The user lifts this bin out of a robot vacuum from above. Datum: robot centre, x forward, y right, depth below the bin's rim, mm.
- Chassis opening: x −45.15 to 12.15, y −51.15 to 88.15, with a nose to x 42.15 between y −21.15 and 37.15. Rests stand 2.2 deep.
- Dirty air enters from below through the nose, 16 × 44, middle at (30, 8). A shelf lies there 20.5 deep; foam on a rubber lip fills the 3 between it and the nose.
- Clean air leaves through the wall at y −51 to a blower inlet 32 across, centred at x −13, 26 deep, sealed by a foam ring of 42.
- A filter unit drops in from above: its tray rests 24.5 deep and reaches forward to x −1.5, and its outlet sits over x −15 to 8, y −47 to −28, 11 deep.
- The dock sucks the bin empty from below, through a 25 × 28 opening at (−29.5, −33.5), 55 deep, with foam 3 thick round it.
- A lid with a grip closes the top. Its four hooks, 8 wide, catch 7.3 deep: two at the rear, at y −8 and 53, one in front at y 77, and one on the nose's front at y −9.
- Holds 0.15 l under suction; the user should see how full it is.

To show the dust it is moulded in clear polycarbonate, which also takes being dropped, but only without sharp notches. The hollow edges where the walls meet the floor and the nose therefore have a radius of 1 mm, also in the shaft, round its foot and under the nose; from sharp ones a crack could start when the bin falls. The body is 53 mm deep with walls of 2 to 3 mm, up to 4 mm beside the shaft, and a 2 mm floor. A flange 2.2 mm thick hangs it on the rests.

Clean air has to cross the dirty space to reach the blower. A shaft in one corner, 23 × 19 mm inside with 1.8 mm walls, takes it from the filter's outlet down to the side wall, where a flat seat 43 mm across meets the foam ring. Below the filter there remain 50.6 × 133 × 26.5 = 178 ml, less 15 for the shaft. With the strip ahead of the filter the bin holds about 0.19 l.

The inlet has a rim 4 mm high inside, so dirt does not slide back out. The floor has a 22 × 19.5 mm hole over the dock's opening, with two small holes beside it for a buttoned-in flap. The mould parts on the flange, and one slide forms the way to the blower.

CAD program (FreeCAD, mm):

```python
"""Dust bin, drawn with +z toward the floor; its rim lies at z = 9, so depth below the rim is z - 9."""

import math
import FreeCAD as App
import Part
from FreeCAD import Vector

DRAFT = 0.6
NOTCH_R = 1  # of the hollow edges at floor and nose; polycarbonate cracks from sharp ones
THROAT = (22, 38, -14, 30)
SHELF_Z = 29.5
BIN, BIN_NOSE, BIN_Z, NOSE_Z = (-45, 12, -51, 88), (42, -21, 37), (9, 62), SHELF_Z - 3
LID_HOOKS = [(BIN[0] - 1.52, -8, 0), (BIN[0] - 1.52, 53, 0), (BIN[1] + 1.52, 77, 180), (BIN_NOSE[0] + 1.52, -9, 180)]
LID_CATCH_Z = 16.3
HOLDER_Z = (20, 33.5)
SHAFT = (-15, BIN[1] - 3.8, BIN[2] + 3.8, -28)  # takes the clean air down to the fan
DRAIN = (-40.6, -18.4, -46.3, -26.8)
FLAP_PEGS = ((-36, -22.2), (-23, -22.2))
FAN = (-13, 35)


def polar(r, angle, about=(0, 0)):
    return about[0] + r * math.cos(math.radians(angle)), about[1] + r * math.sin(math.radians(angle))


def rect(x0, x1, y0, y1):
    return [(x0, y0), (x1, y0), (x1, y1), (x0, y1)]


def rect_about(x, y, length, width):
    return rect(x - length / 2, x + length / 2, y - width / 2, y + width / 2)


def outline(points, r=0, by=0, z=0):
    """Wire around counterclockwise points, with corners of radius r (or a list of radii), then grown."""
    radii = r if isinstance(r, list) else [r] * len(points)
    corners = [Vector(x, y, z) for x, y in points]
    bends = []
    for i, corner in enumerate(corners):
        u = (corner - corners[i - 1]).normalize()
        v = (corners[(i + 1) % len(corners)] - corner).normalize()
        half = u.getAngle(v) / 2
        grow = by if u.cross(v).z > 0 else -by  # hollow corners get tighter as the outline grows
        radius = radii[i] + grow if radii[i] else 0
        inward = (v - u).normalize()
        apex = corner - inward * (grow / math.cos(half))
        reach = radius * math.tan(half)
        middle = apex + inward * (radius / math.cos(half) - radius)
        bends.append((apex - u * reach, middle, apex + v * reach))
    edges = []
    for i, (start, middle, end) in enumerate(bends):
        edges.append(Part.LineSegment(bends[i - 1][2], start).toShape())
        if radii[i]:
            edges.append(Part.Arc(start, middle, end).toShape())
    return Part.Wire(edges)


def drafted(points, z0, z1, r=0, by=0, draft=DRAFT):
    """Solid from the outline at z0 to z1, its sides leaning in by the draft."""
    lean = abs(z1 - z0) * math.tan(math.radians(draft))
    return Part.makeLoft([outline(points, r, by, z0), outline(points, r, by - lean, z1)], True, True)


def plate(points, z0, z1, r=0, by=0):
    return Part.Face(outline(points, r, by, z0)).extrude(Vector(0, 0, z1 - z0))


def round_floor(shape, z):
    return shape.makeFillet(NOTCH_R, [e for e in shape.Edges if abs(e.CenterOfMass.z - z) < 0.1])


def fan_hole(y0, y1):
    r, low = 16, HOLDER_Z[0] + 4
    start = Vector(SHAFT[0], y0, FAN[1] + math.sqrt(r**2 - (SHAFT[0] - FAN[0]) ** 2))
    end = Vector(FAN[0] + math.sqrt(r**2 - (low - FAN[1]) ** 2), y0, low)
    corner = Vector(SHAFT[0], y0, low)
    wire = Part.Wire([
        Part.Arc(start, Vector(FAN[0] + r, y0, FAN[1]), end).toShape(),
        Part.LineSegment(end, corner).toShape(),
        Part.LineSegment(corner, start).toShape(),
    ])
    return Part.Face(wire).extrude(Vector(0, y1 - y0, 0))


bin_plan = [(BIN[0], BIN[2]), (BIN[1], BIN[2]), (BIN[1], BIN_NOSE[1]), BIN_NOSE[:2], (BIN_NOSE[0], BIN_NOSE[2]), (BIN[1], BIN_NOSE[2]), (BIN[1], BIN[3]), (BIN[0], BIN[3])]

top, floor = BIN_Z
x0, x1, y0, y1 = SHAFT
dust_bin = drafted(bin_plan, top, floor, 5)
foot = BIN[1] - 0.6 - (floor + 5 - NOSE_Z) * math.tan(math.radians(DRAFT))
below_nose = plate([(BIN[1] - 0.6, NOSE_Z), (60, NOSE_Z), (60, floor + 5), (foot, floor + 5)], -100, 60, NOTCH_R)
dust_bin = dust_bin.cut(below_nose.rotated(Vector(0, 0, 0), Vector(1, 0, 0), 90))
dust_bin = dust_bin.fuse(plate(bin_plan, top, top + 2.2, 5, 1.5)).removeSplitter()
hooks = [drafted(rect_about(*polar(1.5, a, (x, y)), 2.9, 8), top + 2.2, LID_CATCH_Z) for x, y, a in LID_HOOKS]
dust_bin = dust_bin.multiFuse(hooks).removeSplitter()
dust_bin = dust_bin.cut(drafted(bin_plan, top, top + 3, 5, -2))
dust_bin = dust_bin.cut(drafted(bin_plan, top + 3, NOSE_Z - 2, 5, -2.5)).removeSplitter()
dust_bin = round_floor(dust_bin, NOSE_Z - 2)
# the space below the nose leaves the shaft's block standing, so that its foot can be rounded too
corners = [(BIN[0] + 2.75, BIN[2] + 2.75), (x0 - 1.85, BIN[2] + 2.75), (x0 - 1.85, y1 + 1.85), (BIN[1] - 3.2, y1 + 1.85), (BIN[1] - 3.2, BIN[3] - 2.75), (BIN[0] + 2.75, BIN[3] - 2.75)]
dust_bin = dust_bin.cut(drafted(corners, NOSE_Z - 2 - NOTCH_R, floor - 2, 2.5))
# inlet, with a chimney that keeps the dirt from falling back
chimney = rect(THROAT[0] - 1.4, BIN_NOSE[0] - 1.5, THROAT[2] - 1.4, THROAT[3] + 1.4)
dust_bin = dust_bin.fuse(drafted(chimney, NOSE_Z - 1, NOSE_Z - 6, [4.4, 0, 0, 4.4])).removeSplitter()
dust_bin = dust_bin.cut(drafted(rect(*THROAT), NOSE_Z, NOSE_Z - 6, 3, 0.1))
# the shaft, the rounded edges of the floor, rests of the filter holder, the flat seat of the fan's gasket, and the way to the fan
shaft_wall = rect(x0 - 1.8, BIN[1] - 1.5, BIN[2] + 1.5, y1 + 1.8)
dust_bin = dust_bin.fuse(drafted(shaft_wall, HOLDER_Z[0] + 2, floor - 1, 2.5, draft=-DRAFT)).removeSplitter()
dust_bin = dust_bin.cut(drafted(rect(*SHAFT), HOLDER_Z[0] + 2, floor - 2, 1.5)).removeSplitter()
dust_bin = round_floor(dust_bin, floor - 2)
rests = [rect_about(BIN[0] + 4.4, y, 5, 1.8) for y in (0, 60)] + [rect_about(x, BIN[3] - 4.4, 1.8, 5) for x in (-32, -10)]
dust_bin = dust_bin.multiFuse([drafted(rest, floor - 1, HOLDER_Z[1]) for rest in rests]).removeSplitter()
seat = Part.makeCylinder(43 / 2, 1, Vector(FAN[0], BIN[2], FAN[1]), Vector(0, 1, 0))
dust_bin = dust_bin.fuse(seat).removeSplitter()
dust_bin = dust_bin.cut(fan_hole(BIN[2] - 1, y0 + 0.6))
# emptying hole, and the holes that its flap buttons into
dust_bin = dust_bin.cut(plate(rect(*DRAIN), floor - 2, floor, 2))
for x, y in FLAP_PEGS:
    dust_bin = dust_bin.cut(Part.makeCylinder(2.4 / 2, 2, Vector(x, y, floor - 2)))

result = dust_bin.removeSplitter()
Part.show(result)
```
